- Guides a plug into its receptacle, keeps fingers off the live socket, and forms the upper wall of an O-ring groove.
- Datum: that wall's face, on the pin's axis; plus toward the receptacle.
- Plug body (PA6-GF30): a round land 13 across, from 0 to +2, to which the tube is fixed for life.
- Socket: 11.2 across, up to +10.7. A loose contact cage inside it, 8.9 across, must be kept in.
- Pin: 8 across, comes in from above.
- Receptacle bore: 15.55 at the datum, narrowing to 15.17 at its floor, +18.1. The plug turns in it.
- O-ring: 1.8 thick, on a 13 seat just below the datum.
- IP2X, V-0, -40 to 125 °C.
- 100,000 pieces a year.

The cage goes in before the guard can close over it, so the guard is a separate piece fixed last. The joint is round and the body is PA6-GF30. The tube is therefore moulded in PA6-GF30 V0 and spin welded, with no glue or extra part.

The joint is moulded 0.25 smaller than the land. That bite melts as the tube sinks, and recesses at both ends take the flash.

The foot is 3.4 high and about 15.2 across, which backs the O-ring almost to the bore. Above it the tube is 13.8, with four ribs to 15.1. They leave about 0.2 a side, guide the plug and drive the tube in welding.

The bore clears the socket by 0.05 a side. Above the socket it narrows to 8.3 for 7 mm: the pin passes, the cage cannot, and a finger is stopped short of the metal. The tube ends at 17.7, 0.4 before the floor.

The part in CadQuery (millimetres):

```python
"""Mating tube. As welded; it is moulded with the bite of the shear joint, which melts until the guard stands on the socket."""

from math import radians, tan
import cadquery as cq

deep_draft = 0.6
deep_lean = tan(radians(deep_draft))
seat_d = 13
seat_z = 15.1
seat_w = 2.4
seat_top = seat_z + seat_w / 2
tube_d, tube_top, tube_rib_d, tube_rib_w = 13.8, 34, 15.1, 1.6  # the ribs have 0.2 of play a side in the shroud
foot_l = 3.4
weld_l = 2
flash_trap = 0.4
guard_bore, guard_l = 8.3, 7                                    # the IP2X test finger stays 2.6 from live metal
tube_l = tube_top - seat_top
socket_d = 11.2

bite = 0

joint, bore, guard, mouth = (seat_d - bite) / 2, socket_d / 2 + 0.05, tube_l - guard_l, guard_bore / 2 + guard_l * deep_lean
tube = (
    cq.Workplane("XZ")
    .polyline([
        (seat_d / 2 + 0.2, 0), (tube_rib_d / 2 + foot_l * deep_lean, 0), (tube_rib_d / 2, foot_l), (tube_d / 2, foot_l),
        (tube_d / 2 - (tube_l - foot_l) * deep_lean, tube_l), (mouth + 0.4, tube_l), (mouth, tube_l - 0.4),
        (guard_bore / 2, guard), (bore, guard), (bore + (guard - weld_l) * deep_lean, weld_l + flash_trap),
        (joint, weld_l + flash_trap), (joint, flash_trap),
    ])
    .close()
    .revolve(360, (0, 0, 0), (0, 1, 0))
    .faces(">Z").edges(cq.selectors.RadiusNthSelector(-1)).fillet(0.4)
)

# four guide ribs, which also drive it when it is spun on
ribs = (
    cq.Workplane("XY", origin=(0, 0, foot_l))
    .polarArray((tube_rib_d - tube_rib_w) / 2 - 0.01, 45, 360, 4)
    .circle(tube_rib_w / 2)
    .extrude(tube_l - foot_l - 0.4, taper=deep_draft)
)

result = tube.union(ribs)
```
